Three slotted light sensors tell a wafer slide's controller where the carriage is. The carriage needs a flag that interrupts their beams. Datum: x outward from the carriage's flat side, y rearward from its middle, z from the deck.

- Fixing: M2 threads in that side, at y 0, z 30 and 35.5. The side ends at z 41.
- Sensor slots: 5 mm wide, centred on x 13, floor at z 10.6, top at z 18.4. The beams lie between z 14.1 and 17.1.
- With the slide at 0, the beams stand at y −150, +1 and +9. They must be broken at slide positions −144 (front limit), −5 (home) and +3 (rear limit). Home stays broken up to the rear stop at +5.
- The trip points are set by hand, within 2 mm either way. So are the two end stops, at slide positions −145 and +5, the front one on a dummy wafer in the host machine.
- Speed 250 mm/s; no load but its own weight.
- A cover lies at z 45.
- 120 a year; clean room.

The beams' places fix the length. The front one must break 6 mm ahead of the carriage's middle and the other two 6 mm behind it, so the flag is 12 mm long. At the rear stop it spans y −1 to 11, so it still covers both rear beams, at 1 and 9.

It is a Z of 0.8 mm stainless 304, laser-cut and folded twice at an inside radius of 0.8 mm, then passivated. The upper leg is screwed on. The step crosses at z 24, 5.6 mm above the sensors. The blade hangs in the middle of their slots with 2.1 mm on each side. Its tip at z 12 passes 2.1 mm below the beams and stays 1.4 mm off the slots' floor.

The screws sit in two level slots that let the flag shift 2 mm either way. All three trip points then move as far the other way, and both end stops must keep their distance from them. The wafer fixes the front stop, so that one is set first. The flag is then set to trip the front limit 1 mm before it, and the rear stop is moved as far as the front one was, and the same way. If the stops stayed where they are, a flag set 1 mm back would trip the front limit only at the front stop, and one set 2 mm back would half uncover the home beam at the rear stop.

The screws stand one above the other, so they don't keep the flag upright while they are loose. With 0.4 mm of play in each slot it can tip some 20° either way, and each degree moves its edges 0.3 mm at the beams. It must be held square to the top edge of the carriage's side while the screws are tightened.

The model, in build123d:

```python
"""Flag. A Z of sheet. Origin: on the deck, under the middle of the face that bears on the carriage's flat side."""

from build123d import *

CLEAR = {2: 2.4, 2.5: 2.9, 3: 3.4, 4: 4.5}
SADDLE_W = 42
BELT_ARM_T = 6
BELT_ARM_X = SADDLE_W / 2 + BELT_ARM_T
BOARD_X = 40
FLAG_L, FLAG_T = 12, 0.8
FLAG_TOP, FLAG_STEP_Z, FLAG_TIP_Z = 39, 24, 12
FLAG_SCREW_Z, FLAG_ADJUST = (30, 35.5), 4  # its slots set the limits within 2 either way
FLAG_BLADE_X = BOARD_X - BELT_ARM_X - FLAG_T / 2


def slab(x, y, z, mode=Mode.ADD):
    """A box between the limits x, y and z."""
    with Locations((sum(x) / 2, sum(y) / 2, sum(z) / 2)):
        Box(abs(x[1] - x[0]), abs(y[1] - y[0]), abs(z[1] - z[0]), mode=mode)


def span(width, middle=0):
    return middle - width / 2, middle + width / 2


def bend(centre, first, second, length, t):
    """A square bend of inside radius t about a line through centre, between two outward directions."""
    with BuildSketch(Plane(centre, x_dir=first, z_dir=Vector(first).cross(Vector(second)))) as section:
        Circle(2 * t)
        Circle(t, mode=Mode.SUBTRACT)
        Rectangle(2 * t, 2 * t, align=Align.MIN, mode=Mode.INTERSECT)
    extrude(section.sketch, amount=length / 2, both=True)


t, blade = FLAG_T, FLAG_BLADE_X
with BuildPart() as flag:
    slab((0, t), span(FLAG_L), (FLAG_STEP_Z + 2 * t, FLAG_TOP))
    bend((2 * t, 0, FLAG_STEP_Z + 2 * t), (-1, 0, 0), (0, 0, -1), FLAG_L, t)
    slab((2 * t, blade - t), span(FLAG_L), (FLAG_STEP_Z, FLAG_STEP_Z + t))
    bend((blade - t, 0, FLAG_STEP_Z - t), (1, 0, 0), (0, 0, 1), FLAG_L, t)
    slab((blade, blade + t), span(FLAG_L), (FLAG_TIP_Z, FLAG_STEP_Z - t))
    with BuildSketch(Plane.YZ):
        with Locations([(0, z) for z in FLAG_SCREW_Z]):
            SlotCenterToCenter(FLAG_ADJUST, CLEAR[2])
    extrude(amount=t, mode=Mode.SUBTRACT)

result = flag.part
```
